This bracket hangs a sprung, folding arm under the roof of a toy car. Datum: the hinge axis, X forward, Z up, in mm.
- Hinge pin: 1.5 diameter steel, knurled under its head, fixed in the bracket; the arm turns on it.
- Arm: 5.4 wide, between the bracket's sides, reaching rearward.
- Roof: flat underside at Z 2.4. A round boss, 3.4 in diameter, comes down to Z −2.8 at X 8, and takes one 1.7 x 6 tapping screw from below. A cross rib, 1.15 thick and 1.5 deep, passes through that boss.
- A torsion spring, 5.7 across its coil, hangs on the pin; the coil reaches forward to X 2.85 and down to Z −4.25. One leg bears on the roof ahead of the hinge, and must stay free until the bracket is screwed up.
- Load: up to 16 N downward at the pin, 10 from a finger and 6 from the spring.
- The bracket must not turn about its one screw.
- Indoor use; 100,000 a year.

The spring's free leg decides the shape: a channel open at the top. The pin goes in while the spring is slack, and the roof winds it as the screw draws the bracket up.

Two ears, 5.7 mm apart, leave 0.15 mm on each side of the arm. They are 1.9 mm thick and have 1.9 mm radius round the pin, which is pressed into 1.49 mm holes in both.

The hinge overhangs the screw. With 16 N at the pin and the bracket prying on its front edge, 10.9 mm ahead, the screw sees 16 x 10.9 / 2.9 = 60 N. It reaches 5 mm into the boss for that, over 3 mm of it at full diameter.

A 0.4 mm recess in the 1.4 mm floor centres the bracket on the boss, and slots in both side walls fit over the roof's rib and stop it turning. It is moulded in ABS, with a slide to core each ear's hole.

The model, in build123d:

```python
"""Arm bracket, in the car's frame: the hinge axis, which is the brief's datum, lies here at X 44, Z 7.4."""

import math
from functools import cache
from build123d import *

WALL = 1.2
RIB = 1.15  # at its root
SKIN_DRAFT = 1.5
DRAFT = 0.6
PRESS = 0.01  # a hole is this much under the pin that is pressed into it; the pin's knurl stands higher, and holds it
RUN = 0.15  # the slots are this much wider than the roof's rib, and the recess than its boss
END_PLAY = 0.15  # under the roof's rib, in its slots
LEAD_IN = 0.3
LENGTH = 80
ROOF = 11
CEILING = ROOF - WALL
CLEAR_D = 1.9
BOSS_D = 3.4
HINGE = (44, 7.4)
HINGE_PIN_D = 1.5
BRACKET_X, BRACKET_Z, BRACKET_THICK, BRACKET_INNER, EAR_THICK, EAR_R = (47.4, 54.9), 3.6, 1.4, 2.85, 1.9, 1.9
BRACKET_SCREW_X, KEY_DEEP, PILOT_DEEP = 52, 1.5, 0.4  # the roof's boss pilots the bracket, and a rib through the boss keys it


def lean(run, angle=SKIN_DRAFT):
    """How far a drafted face leans over that run."""
    return abs(run) * math.tan(math.radians(angle))


def turned(point, angle):
    c, s = math.cos(math.radians(angle)), math.sin(math.radians(angle))
    return point[0] * c - point[1] * s, point[0] * s + point[1] * c


def side_view(y=0):
    """The XZ plane at y; it faces -Y."""
    return Plane.XZ.offset(-y)


def outline(plane, corners, inset=0):
    """A face through corners (u, v) or (u, v, radius)."""
    anticlockwise = sum(a[0] * b[1] - a[1] * b[0] for a, b in zip(corners, [*corners[1:], corners[0]])) > 0
    with BuildSketch(plane) as face:
        Polygon(*[corner[:2] for corner in corners[::1 if anticlockwise else -1]], align=None)
        for u, v, radius in (corner for corner in corners if len(corner) == 3):
            fillet(face.vertices().sort_by_distance((u, v, 0))[0], radius)
        if inset:
            offset(amount=-inset, kind=Kind.INTERSECTION)
    return face.sketch


def both_sides(corners):
    """A section's corners on the left, and their mirror images on the right."""
    return [*corners, *[(-corner[0], *corner[1:]) for corner in reversed(corners)]]


def block(xs, ys, zs):
    with BuildPart() as part:
        with Locations((sum(xs) / 2, sum(ys) / 2, sum(zs) / 2)):
            Box(*(abs(b - a) for a, b in (xs, ys, zs)))
    return part.part


def standing(root, tip):
    """The place at the root of a feature, with Z toward its tip, and the feature's height."""
    run = Vector(tip) - Vector(root)
    return Plane(root, x_dir=(0, 1, 0) if run.X else (1, 0, 0), z_dir=run).location, run.length


def post(root, tip, d, draft=DRAFT):
    """A round post or core pin of diameter d at its root."""
    place, high = standing(root, tip)
    with BuildPart() as part:
        with BuildSketch():
            Circle(d / 2)
        extrude(amount=high, taper=draft)
    return place * part.part


def pin_hole(mouth, floor, d, draft=0):
    """A bore with a lead-in at its mouth."""
    place, deep = standing(mouth, floor)
    with BuildPart() as part:
        section = [(0, 0), (d / 2 + 0.6 * LEAD_IN, 0), (d / 2, LEAD_IN), (d / 2 - lean(deep, draft), deep), (0, deep)]
        revolve(outline(Plane.XZ, section), Axis.Z)
    return place * part.part


def about(middle, size):
    return middle - size / 2, middle + size / 2


def on_shaft(centre, y):
    return centre[0], y, centre[1]


def from_hinge(x, z, angle=0):
    dx, dz = turned((x, z), angle)
    return HINGE[0] + dx, HINGE[1] + dz


def bracket_channel():
    """The room between the bracket's ears."""
    flare = BRACKET_INNER + lean(2 * ROOF, DRAFT)
    with BuildPart() as channel:
        extrude(outline(Plane.YZ, both_sides([(BRACKET_INNER, BRACKET_Z + BRACKET_THICK), (flare, BRACKET_Z + BRACKET_THICK + 2 * ROOF)])), amount=LENGTH)
    return channel.part


@cache
def make_arm_bracket():
    # A channel, built in the car's frame and screwed up against the roof. It is open above, so the spring lies slack while the hinge pin goes in
    outer, floor, under = BRACKET_INNER + EAR_THICK, BRACKET_Z + BRACKET_THICK, lean(HINGE[1] - BRACKET_Z, DRAFT)
    with BuildPart() as bracket:
        with BuildSketch(side_view()):
            Polygon(from_hinge(0, -EAR_R), (BRACKET_X[0], BRACKET_Z), (BRACKET_X[1] - under, BRACKET_Z), (BRACKET_X[1], HINGE[1]), (BRACKET_X[1], CEILING),
                    (BRACKET_X[0], CEILING), from_hinge(0, EAR_R), align=None)
            with Locations(HINGE):
                Circle(EAR_R)
        extrude(amount=outer, both=True)
        extrude(outline(Plane.YZ, both_sides([(outer - under, BRACKET_Z), (outer, HINGE[1]), (outer, CEILING)])), amount=LENGTH, mode=Mode.INTERSECT)
        add([bracket_channel(), block((0, BRACKET_X[0]), (-BRACKET_INNER, BRACKET_INNER), (0, floor))], mode=Mode.SUBTRACT)
        add(block(about(BRACKET_SCREW_X, RIB + RUN), (-outer, outer), (CEILING - KEY_DEEP - END_PLAY, CEILING)), mode=Mode.SUBTRACT)
        add(pin_hole((BRACKET_SCREW_X, 0, floor), (BRACKET_SCREW_X, 0, floor - PILOT_DEEP), BOSS_D + RUN), mode=Mode.SUBTRACT)
        add(post((BRACKET_SCREW_X, 0, floor), (BRACKET_SCREW_X, 0, BRACKET_Z), CLEAR_D, 0), mode=Mode.SUBTRACT)
        add([pin_hole(on_shaft(HINGE, y), on_shaft(HINGE, 0), HINGE_PIN_D - PRESS) for y in (outer, -outer)], mode=Mode.SUBTRACT)
    return bracket.part


result = make_arm_bracket()
```
